A robot's main joints each turn on one crossed roller bearing. Its outer ring must be held down in an iron housing, and this part does the holding.

- Outer ring of the bearing: 140 mm outside, about 118 mm inside. It stands 0.15 mm proud of the housing face.
- The housing has eight M6 threads on a 164 mm circle round it.
- The part goes on over a 110 mm shaft, which turns inside it. The bearing's inner ring, 118 mm outside, must turn clear of it too.
- A gear comes within 100 mm of the joint's axis, and another turns 17 mm in front of the housing face. Screw heads need 6 mm of that.
- The joint can tilt with up to 1,000 N m. A second bearing shares this, but count on none of its help.
- Runs in gear oil; two per robot, 800 a year.

The part bridges from the screw circle to the bearing's edge, so it works as a flat ring in bending. I cut it by laser from 6 mm S355 plate and drill eight holes of 6.6 mm.

The bore is 128 mm. It clears the bearing's inner ring by 5 mm all round and still covers 6 mm of the bearing ring. The outside is 176 mm, 12 mm inside the nearest gear. Plate and screw heads take 12 of the 17 mm in front.

If the whole 1,000 N m came on this ring, the edge load would peak at 1,000,000 / (π × 67²) = 71 N/mm. With 15 mm of lever to the screws, and the holes taken off, that bends the plate to about 200 MPa. At 3 mm thickness it would be four times as much, far above 355.

The ring also tips about its outer edge, 6 mm outside the screws, so the most loaded screw sees 4 × 1,000 / (8 × 0.134) × 21 / 6 = 13 kN. That needs M6 screws of class 12.9.

The model, in CadQuery:

```python
"""Main clamp ring."""

import cadquery as cq

CLEAR = {6: 6.6}
BORE, OUTSIDE, WIDTH = 128, 176, 6
MAIN_CLAMP_CIRCLE = 164
WINDOWS = 8

result = (
    cq.Workplane("XY")
    .circle(OUTSIDE / 2)
    .circle(BORE / 2)
    .extrude(WIDTH)
    .cut(
        cq.Workplane("XY")
        .polarArray(MAIN_CLAMP_CIRCLE / 2, 0, 360, WINDOWS)
        .circle(CLEAR[6] / 2)
        .extrude(WIDTH)
    )
)
```
